- Holds a satellite receiver behind the batteries of a camera drone, with open sky above it.
- Datum: midway between two tail posts, on the lower body plate's top face.
- Posts: 5.5 mm diameter, 56 mm apart, between plates 32 mm apart. The upper plate goes on after this part.
- Batteries: 72 mm wide together, underside 37 mm above the datum. They slide aft to 55 mm behind the posts; their lower rear edge has a 5 mm radius.
- Receiver: 28 x 28 x 11 mm, 14 g, glued on a flat at least 60 mm above the datum. Its thin lead runs forward between the plates.
- Load: 6 g at touchdown, so 0.8 N. Outdoors, dry.
- 40 a year.

The receiver must sit high and far back, yet the batteries slide through the space between. So the beam leaves low, stays at or below 34.5 mm until it reaches their rounded rear edge, then turns up to a deck at 71 mm. That leaves 2.5 mm under the batteries and about 1 mm at that edge.

The load is tiny. The beam, 8 mm wide and tapering from 15 to about 8 mm deep, is sized for stiffness and handling.

Two sleeves with 5.8 mm bores slip over the posts and fill the 32 mm between the plates, so closing the upper plate traps the part without screws. A 4 mm wall joins them. Its two windows let the lead through.

The deck is 2.5 mm thick, with a lip behind the receiver. The two ringed buttons on the sides carry nothing.

Sleeves, cranked beam and deck in one piece would be awkward to mill. Printed in PA12, they need no tool.

The model, in CadQuery:

```python
"""Tail boom. Its beam stays under the packs' way aft"""

import cadquery as cq

BOTH = (1, -1)

GAP = 32
STANDOFF_D = 5.5
TAIL_POST = (28, 216)
BOOM_DECK = 71
SATELLITE_Y = 82


def slab(x0, x1, y0, y1, z0, z1, corner):
    return (
        cq.Workplane("XY", origin=(x0, y0, z0))
        .box(x1 - x0, y1 - y0, z1 - z0, centered=False)
        .edges("|Z")
        .fillet(corner)
    )


def mirrored(half):
    return [*half, *((-x, y) for x, y in reversed(half))]


def over_standoffs(body, points):
    """Sleeves that slip over standoffs and fill the height between the plates."""
    sleeves = cq.Workplane("XY").pushPoints(points).circle(9 / 2).extrude(GAP)
    bores = cq.Workplane("XY").pushPoints(points).circle((STANDOFF_D + 0.3) / 2).extrude(GAP)
    return body.union(sleeves).cut(bores)


foot = (
    cq.Workplane("XY")
    .polyline(mirrored([(24, 9), (25, -1), (32, -1), (32, 13)]))
    .close()
    .extrude(GAP)
    .edges("|Z")
    .fillet(1.5)
)
beam = (
    cq.Workplane("YZ")
    .polyline([(10, 16), (58, 27), (78, BOOM_DECK - 1), (69, BOOM_DECK - 1), (53.5, 34.5), (10, 31)])
    .close()
    .extrude(4, both=True)
    .edges("|X")
    .fillet(1.5)
)
windows = (
    cq.Workplane("XZ", origin=(0, 14, 0))
    .pushPoints([(side * 13.5, (6 + GAP - 5) / 2) for side in BOTH])
    .rect(15, GAP - 5 - 6)
    .extrude(6)
    .edges("|Y")
    .fillet(3)
)

boom = (
    foot.union(beam)
    .union(slab(-15, 22, SATELLITE_Y - 15, 106, BOOM_DECK - 2.5, BOOM_DECK, 3))
    .union(slab(-15, 22, 102, 106, BOOM_DECK - 2.5, BOOM_DECK + 7, 1.5))
    .cut(windows)
)
for side in BOTH:
    boss = cq.Workplane("YZ", origin=(side * 31, 7.5, 12)).circle(10.5 / 2).extrude(side * 3)
    pocket = cq.Workplane("YZ", origin=(side * 32.5, 7.5, 12)).circle(6 / 2).extrude(side * 2)
    boom = boom.union(boss).cut(pocket)
boom = over_standoffs(boom, [(side * TAIL_POST[0], 0) for side in BOTH])

result = boom
```
